- Job: support a gear rack from below, along the inside of a beam wall, in a robot track.
- Distances are from the beam's middle, heights from the floor. The wall's tube face is 110 mm out.
- Rack underside at 598, back face 108 mm out. M8 screws at 125 mm pitch, 99 mm out, reach 15 mm down into the seat.
- Racks meet every 1,000 mm, the first joint 500 mm from the beam's splice. An 8 mm dowel stands 35 mm either side of each joint.
- A finished rail seat above overhangs the tube face by 2 mm, as far as 108 mm out.
- A moving drive passes below height 562.
- A steel angle that guards the cable chain is welded to the seat's underside: 3 mm thick, from 73 to 98 mm out.
- Peak thrust along the rack: 8.7 kN.
- Each 3 m section needs this support along its whole length; 600 pieces a year.

Welding will distort any seat, so its top is finished afterwards. It starts as S235 flat bar, 20 x 30 mm, sawn to 1,000 mm and welded on, then faced to 28 mm. The cutter can go only as far as the overhanging rail seat, so a strip 2 mm wide stays at full height behind the rack.

Each piece is centred on a rack joint. Its two dowel holes then fall 35 mm either side of the middle, and both rack ends are pinned to the same bar. They are reamed through the racks once these are pitched with a gauge. One dowel alone would take the 8.7 kN at 173 MPa, before counting the screws' grip.

Eight M8 threads, 18 mm deep, take the screws and stay blind. The underside, at height 570, clears the drive by 8 mm, and the chain guard welded under it by 5 mm.

The model, in build123d:

```python
"""Rack seat. Its top is milled as far as the rail seat's edge, which overhangs it.

The origin is mid-length on the underside, 100 mm out from the beam's middle and 570 mm above the floor.
x runs along the beam, and +y points to the wall that the seat is welded to.
"""

from collections import namedtuple
from math import cos, pi
from build123d import *

SIDES = (-1, 1)
SHEET = 5
SECTION_L, BEAM_HALF, BEAM_Z0, BEAM_Z1 = 3000, 170, 50, 610
TOP_W = 60
TOP_H = 120
BOTTOM_H = 100
TOP_WALL = 6
WEB_T = 4
TOP_Z = BEAM_Z1 - TOP_H / 2
WEB_Y, WEB_Z0, WEB_Z1 = 155, BEAM_Z0 + BOTTOM_H, BEAM_Z1 - TOP_H
FRAME_T = 18
EAR_Z0 = 230
EAR_Z1 = 450
EAR_BOLT_Y = 178
THROAT_HALF = BEAM_HALF - TOP_W
DIAPHRAGM_T = 10
TRAY_Z = 180
SERVICE_X = 2175
SERVICE_Z = 330
SERVICE_L = 390
SERVICE_H = 240
SERVICE_LAP = 18
STRIP_T = 8
STRIP_Z = 495
STRIP_SCREW_Z = 512
FOOT_PITCH, FEET = 450, 7
STATIONS = [FOOT_PITCH * (k - FEET // 2) for k in range(FEET)]
STUD_OUT = 28
FLOOR_T = 20
FLOOR_Y = 188
ANCHOR_X = 69
END_T = 12
PANEL_Z = 237
PANEL_SCREWS = (186, 140)
EARTH_Y = 38
EARTH_Z = 130
RAIL_Y = 130
RAIL_Z = 628
RAIL_PITCH = 80
BLOCK_H = 42
BLOCK_SCREWS = (52, 72)
BLOCKS = [(-205, 1), (-35, -1), (205, 1)]  # place along the carriage and end that is greased: a pair under the drive and under each robot seat
SEAT_Y = 108
SEAT_T = RAIL_Z - BEAM_Z1
SEAT_LONG = 1520
SEAT_SHORT = 1440
MODULE = 3
TOOTH_PITCH = 10
RACK_L = 1000
RACK_W = 29
RACK_Z = 598
RACK_HOLE_IN = 9
RACK_SCREW_PITCH = 125
RACK_DOWEL_IN = 35
RACK_SEAT_W, RACK_SEAT_H, RACK_SEAT_BAR = 20, 28, 30
PINION_TEETH, FELT_TEETH = 30, 18
PINION_R, FELT_R = (n * TOOTH_PITCH / 2 / pi for n in (PINION_TEETH, FELT_TEETH))
PITCH_LINE_Y, MESH_Z = SEAT_Y - RACK_W + MODULE, RACK_Z + RACK_W / 2
PINION_FACE = 31
HUB_L = 39
SHAFT_SHOULDER = 18
CARRIAGE_X, CARRIAGE_L, CARRIAGE_W, CARRIAGE_T = 2345, 550, 374, 30
UNDER_Z = RAIL_Z + BLOCK_H
SKIRT_T = 3
SKIRT_SCREW_X = (-205, 0, 205)
FLANGE_SCREW_Y = (-135, -80, 80, 135)
FLANGE_SCREW_Z = 682
ROBOT_X = 2430
ROBOT_SEAT_H = 35
ROBOT_BOLT, ROBOT_PIN = (100, 118), (100, 75)
ROBOT_SEAT_SCREWS, ROBOT_SEAT_DOWEL = [(88, 141), (124, 103)], (135, 30)  # a screw on each side of each of the robot's bolts
BOX_H = 26
BOX_SCREWS = 80
PORT_X = ROBOT_X - 16
TERMINAL_Y = 24
TERMINAL_SCREW_X = 26
DUCT_STEPS = [(116, 40, 14), (136, 171, 20)]  # under the deck, for the robot's cables and for their sockets' nuts: width, from y, depth
DUCT_GRIP_Y = 100
DUCT_GRIP_SCREW_X = (-23, 33)
HATCH_T = 8
HATCH_CIRCLE = 119
LUBE_X = 2155
LUBE_Y = -72
MANIFOLD_SCREW_X = 50
CLIP_SCREW_Y = -17
CHEEK_CLIP, HATCH_CLIP, FRONT_CLIP_X, FRONT_CLIP_Y = (2260, -50), (2236, 75), (2365, 2462), 10
COVER_SCREW_Y, COVER_SCREW_Z = (-168, -55, 55, 168), 714
DRIVE_X, DRIVE_Y, FELT_X, FELT_Y = 2175, PITCH_LINE_Y - PINION_R, 2315, PITCH_LINE_Y - FELT_R
PINION_Z = MESH_Z - PINION_FACE / 2 - HUB_L
DRIVE_Z = PINION_Z - SHAFT_SHOULDER
DRIVE_T = 22
CHEEK_H = UNDER_Z - DRIVE_Z - DRIVE_T
CHEEK_X = 85
CHEEK_Y = 15
CHEEK_SCREW_Y = 35
JOURNAL_D = 16
GEAR_CIRCLE = 165
OVERTRAVEL, BUFFER_STROKE = 45, 74
TRAVEL = (-2 * CARRIAGE_X - OVERTRAVEL - BUFFER_STROKE, OVERTRAVEL + BUFFER_STROKE)
BUFFER_X = ROBOT_X
BUFFER_Y = -75
BUFFER_L = 126
BUMPER_L = 100
BUMPER_H = 110
BUMPER_SCREWS = (50, 30)
STOP_L = 110
STOP_H = 140
STOP_SCREW_X = 36
STOP_X = [BUFFER_X + end + s * (BUMPER_L / 2 + BUFFER_L + STOP_L / 2) for s, end in zip(SIDES, TRAVEL)]
LEDGE_W = 100
LEDGE_T = 25
LEDGE_X, LEDGE_Y = (SECTION_L + STATIONS[-2] + STATIONS[-1]) / 2, LEDGE_W / 2 - WEB_Y
SWITCH, SWITCH_X, SWITCH_Y, SWITCH_SCREWS = (40, 49, 16), BUFFER_X - 30, -23, [(-12.5, -38), (12.5, -38)]
SWITCH_Z = [UNDER_Z - BUMPER_H - SWITCH[2] * (k + 0.5) for k in range(3)]
CAM_SCREW_X = 84
CAM_LEAD = 70
CAM_X = [SWITCH_X + d for d in (CAM_LEAD, 0, -2 * CARRIAGE_X - CAM_LEAD)]  # far limit, home, near limit
LINK_PITCH = 100
LINK_H = 64
LINK_BEND = 30
CHAIN_X = 200
CHAIN_Y = 10
LINKS = 31
LINKS_DOWN = 25
CHAIN_SCREW_X = 50
TRAY_T = 2
TRAY_SCREW_Y = 66
CHAIN_Z = TRAY_Z + TRAY_T + LINK_H / 2
TOW_L = 40
TOW_SCREW_Y = 25


def link_heading(k, travel=0):
    """Degrees by which link k has risen round the loop, which moves at half the carriage's speed."""
    return min(max(LINK_BEND * (k - LINKS_DOWN + 1 - travel / (2 * LINK_PITCH)), 0), 180)


PINS = [Vector(CHAIN_X, CHAIN_Y, CHAIN_Z)]
for link in range(LINKS):
    PINS.append(PINS[-1] + Vector(LINK_PITCH, 0, 0).rotate(Axis.Y, -link_heading(link)))
TOW_X, TOW_H = PINS[-1].X - CHAIN_SCREW_X, UNDER_Z - PINS[-1].Z - LINK_H / 2
OUTER, INNER = -10, 13.5  # the chain's two tiers, from its pins toward the inside of the loop
LANES = {"earth": (-42, OUTER), "robot power": (-24, OUTER), "spare": (-1, OUTER), "air": (18, OUTER), "robot signal": (36, OUTER),
         "switches": (-40, INNER), "servo": (0, INNER), "encoder": (38, INNER)}
TOW_GRIP_SCREWS = 24
BOND_X = 2456
BOND_Y = CHAIN_Y + LANES["earth"][0]
Metric = namedtuple("Metric", "pitch clear head bore key flats")
M = {3: Metric(0.5, 3.4, 5.5, 6.5, 2.5, 5.5), 4: Metric(0.7, 4.5, 7, 8, 3, 7), 5: Metric(0.8, 5.5, 8.5, 10, 4, 8),
     6: Metric(1, 6.6, 10, 11, 5, 10), 8: Metric(1.25, 9, 13, 15, 6, 13), 10: Metric(1.5, 11, 16, 18, 8, 16),
     12: Metric(1.75, 13.5, 18, 20, 10, 18), 16: Metric(2, 17.5, 24, 26, 14, 24), 20: Metric(2.5, 22, 30, 33, 17, 30)}
SUNK_HEAD = 2.24
UP = (0, 0, 1)
DOWN = (0, 0, -1)
BACK = (-1, 0, 0)
FAR = (0, 1, 0)
NEAR = (0, -1, 0)
ON_BASE = (Align.CENTER, Align.CENTER, Align.MIN)
Holes = namedtuple("Holes", "kind size at depth way blind sink pitch spare", defaults=(DOWN, False, 0, None, 3))


def grid(dx, dy, z, x=0, y=0):
    return [(x + a * dx / 2, y + b * dy / 2, z) for a in (SIDES if dx else [0]) for b in (SIDES if dy else [0])]


def circle_of_four(d, z, x=0, y=0):
    return grid(d * cos(pi / 4), d * cos(pi / 4), z, x, y)


def row(length, pitch, y, z):
    return [(pitch * (k + 0.5) - length / 2, y, z) for k in range(length // pitch)]


def pitch_of(holes):
    return holes.pitch or M[holes.size].pitch


def tap_drill(holes):
    """Diameter and depth of the drilled hole under a thread."""
    return round(holes.size - pitch_of(holes), 1), holes.depth + holes.spare * pitch_of(holes) * holes.blind


def rail_seat_holes(length):
    return {"rail": Holes("tapped", 8, row(length, RAIL_PITCH, RAIL_Y - SEAT_Y, SEAT_T), 13, blind=True, spare=2)}


def cam_holes(side):
    at = [(x - side * SECTION_L / 2 + s * CAM_SCREW_X, TOP_W / 2, z - TOP_Z) for x, z in zip(CAM_X, SWITCH_Z) if x * side > 0 for s in SIDES]
    return Holes("tapped", 4, at, TOP_WALL, NEAR)


def cover_holes(kind, thickness):
    return Holes(kind, 4, [(y, COVER_SCREW_Z, thickness) for y in COVER_SCREW_Y], thickness)


ROBOT_U, DRIVE_U, LUBE_U, BUFFER_U, FELT_U, TOW_U, BOND_U, PORT_U = (
    x - CARRIAGE_X for x in (ROBOT_X, DRIVE_X, LUBE_X, BUFFER_X, FELT_X, TOW_X, BOND_X, PORT_X))
CLIPS = [Pos(*CHEEK_CLIP), Pos(*HATCH_CLIP) * Rot(0, 0, 90), *[Pos(x, FRONT_CLIP_Y) for x in FRONT_CLIP_X]]
STOP_U = [x - s * LEDGE_X for s, x in zip(SIDES, STOP_X)]  # each ledge is drilled for both ends
EAR_Z = (EAR_Z0 + EAR_Z1) / 2
SERVICE_AT = (SERVICE_X - SECTION_L / 2, (WEB_Z0 + WEB_Z1) / 2 - SERVICE_Z)
SERVICE_HOLES = Holes("clear", 5, [p for dx in (0, SERVICE_L + SERVICE_LAP) for p in grid(dx, SERVICE_H + SERVICE_LAP, SKIRT_T)], SKIRT_T)
RACK_SEAT_HOLE_Y = SEAT_Y - RACK_HOLE_IN - THROAT_HALF + RACK_SEAT_W / 2
HOLES = {
    "strip_chord": {"cams": cam_holes(-1),
                    "strip": Holes("tapped", 4, [(x, -TOP_W / 2, STRIP_SCREW_Z - TOP_Z) for x in STATIONS], TOP_WALL, FAR)},
    "cam_chord": {"cams": cam_holes(1)},
    "side_strip": {"screws": Holes("countersunk", 4, [(x, STRIP_SCREW_Z - STRIP_Z, STRIP_T) for x in STATIONS], STRIP_T)},
    "diaphragm": {"tray": Holes("tapped", 5, [(CHAIN_Y + s * TRAY_SCREW_Y, TRAY_Z, DIAPHRAGM_T / 2) for s in SIDES], 12, NEAR, True)},
    "end_frame": {
        "splice": Holes("clear", 16, grid(2 * EAR_BOLT_Y, 150, FRAME_T, 0, EAR_Z) + [(y, 96, FRAME_T) for y in (-84, -28, 28, 84)], FRAME_T),
        "dowels": Holes("reamed", 16, grid(2 * EAR_BOLT_Y, 0, FRAME_T, 0, EAR_Z), FRAME_T),
        "plate": Holes("tapped", 12, grid(292, 255, FRAME_T, 0, 438), FRAME_T),
        "earth": Holes("tapped", 6, [(EARTH_Y, EARTH_Z, FRAME_T)], FRAME_T)},
    "end_plate": {"frame": Holes("countersunk", 12, grid(292, 255, END_T, 0, 438), END_T),
                  "cover": cover_holes("countersunk", END_T),
                  "panel": Holes("tapped", 5, grid(*PANEL_SCREWS, 0, 0, PANEL_Z), 6.5, UP, True)},
    "long_rail_seat": rail_seat_holes(SEAT_LONG),
    "short_rail_seat": rail_seat_holes(SEAT_SHORT),
    "rack_seat": {"rack": Holes("tapped", 8, row(RACK_L, RACK_SCREW_PITCH, RACK_SEAT_HOLE_Y, RACK_SEAT_H), 18, blind=True),
                  "dowels": Holes("reamed", 8, grid(2 * RACK_DOWEL_IN, 0, RACK_SEAT_H, 0, RACK_SEAT_HOLE_Y), 14, blind=True)},
    "floor_plate": {"stud": Holes("tapped", 20, [(0, BEAM_HALF + STUD_OUT - FLOOR_Y, FLOOR_T)], FLOOR_T),
                    "anchors": Holes("clear", 16, grid(2 * ANCHOR_X, 0, FLOOR_T, 0, BEAM_HALF + STUD_OUT - FLOOR_Y), FLOOR_T)},
    "stop_ledge": {"screws": Holes("tapped", 16, [p for x in STOP_U for p in grid(2 * STOP_SCREW_X, 0, LEDGE_T, x, BUFFER_Y - LEDGE_Y)], LEDGE_T),
                   "dowels": Holes("reamed", 16, [(x, BUFFER_Y - LEDGE_Y, LEDGE_T) for x in STOP_U], LEDGE_T)},
    "stop_block": {"screws": Holes("counterbored", 16, grid(2 * STOP_SCREW_X, 0, STOP_H), STOP_H, sink=22),
                   "dowel": Holes("reamed", 16, [(0, 0, 0)], 20, UP, True)},
    "service_web": {"cover": Holes("tapped", 5, [(x + SERVICE_AT[0], y + SERVICE_AT[1], WEB_T) for x, y, _ in SERVICE_HOLES.at], WEB_T)},
    "bellows_frame": {"screws": cover_holes("tapped", SHEET)},
    "carriage_plate": {
        "blocks": Holes("counterbored", 10, [p for x, _ in BLOCKS for s in SIDES for p in grid(*BLOCK_SCREWS, CARRIAGE_T, x, s * RAIL_Y)], CARRIAGE_T, sink=13),
        "buffer": Holes("counterbored", 12, grid(*BUMPER_SCREWS, CARRIAGE_T, BUFFER_U, BUFFER_Y), CARRIAGE_T, sink=13),
        "buffer dowels": Holes("reamed", 12, grid(0, BUMPER_SCREWS[1], 0, BUFFER_U, BUFFER_Y), 16, UP, True),
        "eccentrics": Holes("reamed", JOURNAL_D, grid(2 * CHEEK_X, 0, CARRIAGE_T, DRIVE_U, CHEEK_Y), CARRIAGE_T),
        "tow": Holes("counterbored", 6, grid(0, 2 * TOW_SCREW_Y, CARRIAGE_T, TOW_U, CHAIN_Y), CARRIAGE_T, sink=10),
        "clips": Holes("tapped", 4, [tuple((Pos(-CARRIAGE_X, 0) * clip * Pos(0, CLIP_SCREW_Y)).position) for clip in CLIPS], 10, UP, True),
        "duct clamp": Holes("tapped", 4, [(ROBOT_U + x, DUCT_GRIP_Y, DUCT_STEPS[0][2]) for x in DUCT_GRIP_SCREW_X], 10.5, UP, True),
        "seats": Holes("tapped", 12, [p for x, y in ROBOT_SEAT_SCREWS for p in grid(2 * x, 2 * y, CARRIAGE_T, ROBOT_U)], CARRIAGE_T),
        "dowels": Holes("reamed", 10, grid(2 * ROBOT_SEAT_DOWEL[0], 2 * ROBOT_SEAT_DOWEL[1], CARRIAGE_T, ROBOT_U), 14, blind=True),
        "hatch": Holes("tapped", 6, circle_of_four(HATCH_CIRCLE, CARRIAGE_T, DRIVE_U, DRIVE_Y), 14, blind=True),
        "manifold": Holes("tapped", 5, grid(2 * MANIFOLD_SCREW_X, 0, CARRIAGE_T, LUBE_U, LUBE_Y), 12, blind=True),
        "box": Holes("tapped", 4, grid(BOX_SCREWS, BOX_SCREWS, CARRIAGE_T, ROBOT_U), 11, blind=True),
        "terminals": Holes("tapped", 4, grid(2 * TERMINAL_SCREW_X, 0, CARRIAGE_T, ROBOT_U, TERMINAL_Y), 11, blind=True),
        "felt": Holes("tapped", 10, [(FELT_U, FELT_Y, 0)], 18, UP, True),
        "bond": Holes("tapped", 6, [(BOND_U, BOND_Y, 0)], 12, UP, True),
        **{f"flange {s}": Holes("tapped", 6, [(s * CARRIAGE_L / 2, y, FLANGE_SCREW_Z - UNDER_Z) for y in FLANGE_SCREW_Y], 13, (-s, 0, 0), True) for s in SIDES},
        **{f"skirt {s}": Holes("tapped", 5, [(x, s * CARRIAGE_W / 2, CARRIAGE_T / 2) for x in SKIRT_SCREW_X], 9, (0, -s, 0), True) for s in SIDES}},
    "robot_seat": {"screws": Holes("counterbored", 12, [p for x, y in ROBOT_SEAT_SCREWS for p in grid(0, 2 * y, ROBOT_SEAT_H, x)], ROBOT_SEAT_H, sink=13),
                   "pin": Holes("reamed", 12, [(*ROBOT_PIN, ROBOT_SEAT_H)], 19, blind=True),
                   "robot": Holes("tapped", 16, grid(0, 2 * ROBOT_BOLT[1], ROBOT_SEAT_H, ROBOT_BOLT[0]), ROBOT_SEAT_H),
                   "dowels": Holes("reamed", 10, grid(0, 2 * ROBOT_SEAT_DOWEL[1], 0, ROBOT_SEAT_DOWEL[0]), 12, UP, True)},
    "junction_box": {"screws": Holes("countersunk", 4, grid(BOX_SCREWS, BOX_SCREWS, BOX_H), BOX_H)},
    "drive_plate": {"reducer": Holes("tapped", 10, circle_of_four(GEAR_CIRCLE, 0), DRIVE_T, UP),
                    "cheeks": Holes("clear", 10, grid(2 * CHEEK_X, 2 * CHEEK_SCREW_Y, 0, 0, CHEEK_Y - DRIVE_Y), DRIVE_T, UP),
                    "dowels": Holes("reamed", 10, grid(2 * CHEEK_X, 0, 0, 0, CHEEK_Y - DRIVE_Y), DRIVE_T, UP)},
    "cheek": {"top": Holes("tapped", 10, grid(0, 2 * CHEEK_SCREW_Y, CHEEK_H), 21, blind=True),
              "bottom": Holes("tapped", 10, grid(0, 2 * CHEEK_SCREW_Y, 0), 21, UP, True),
              "dowel": Holes("reamed", 10, [(0, 0, 0)], 12, UP, True)},
    "buffer_block": {"screws": Holes("tapped", 12, grid(*BUMPER_SCREWS, BUMPER_H), 26, blind=True),
                     "dowels": Holes("reamed", 12, grid(0, BUMPER_SCREWS[1], BUMPER_H), 16, blind=True),
                     "switches": Holes("tapped", 5, [(x + SWITCH_X - BUFFER_X, y + SWITCH_Y - BUFFER_Y, 0) for x, y in SWITCH_SCREWS], 14, UP, True)},
    "tow_block": {"screws": Holes("clear", 6, grid(0, 2 * TOW_SCREW_Y, TOW_H), TOW_H),
                  "clamp": Holes("clear", 5, grid(0, TOW_GRIP_SCREWS, TOW_H / 2, TOW_L / 2), TOW_L, BACK)},
    "pinion_cover": {"screws": Holes("clear", 6, circle_of_four(HATCH_CIRCLE, HATCH_T), HATCH_T)},
}


def drill(*patterns):
    """Cuts hole patterns into the part that is being built."""
    for h in patterns:
        with Locations(*[Plane(p, z_dir=-Vector(h.way)) for p in h.at]):
            if h.kind == "counterbored":
                CounterBoreHole(M[h.size].clear / 2, M[h.size].bore / 2, h.sink, h.depth)
            elif h.kind == "countersunk":
                CounterSinkHole(M[h.size].clear / 2, SUNK_HEAD * h.size / 2, h.depth, 90)
            else:
                Hole((M[h.size].clear if h.kind == "clear" else h.size) / 2, h.depth)
            if h.kind == "tapped" and h.blind:
                Hole(tap_drill(h)[0] / 2, tap_drill(h)[1])


with BuildPart() as part:
    Box(RACK_L, RACK_SEAT_W, RACK_SEAT_BAR, align=ON_BASE)
    with Locations((0, SEAT_Y - THROAT_HALF, RACK_SEAT_H)):
        Box(RACK_L, RACK_SEAT_W, RACK_SEAT_BAR, align=ON_BASE, mode=Mode.SUBTRACT)
    drill(*HOLES["rack_seat"].values())

result = part.part
```
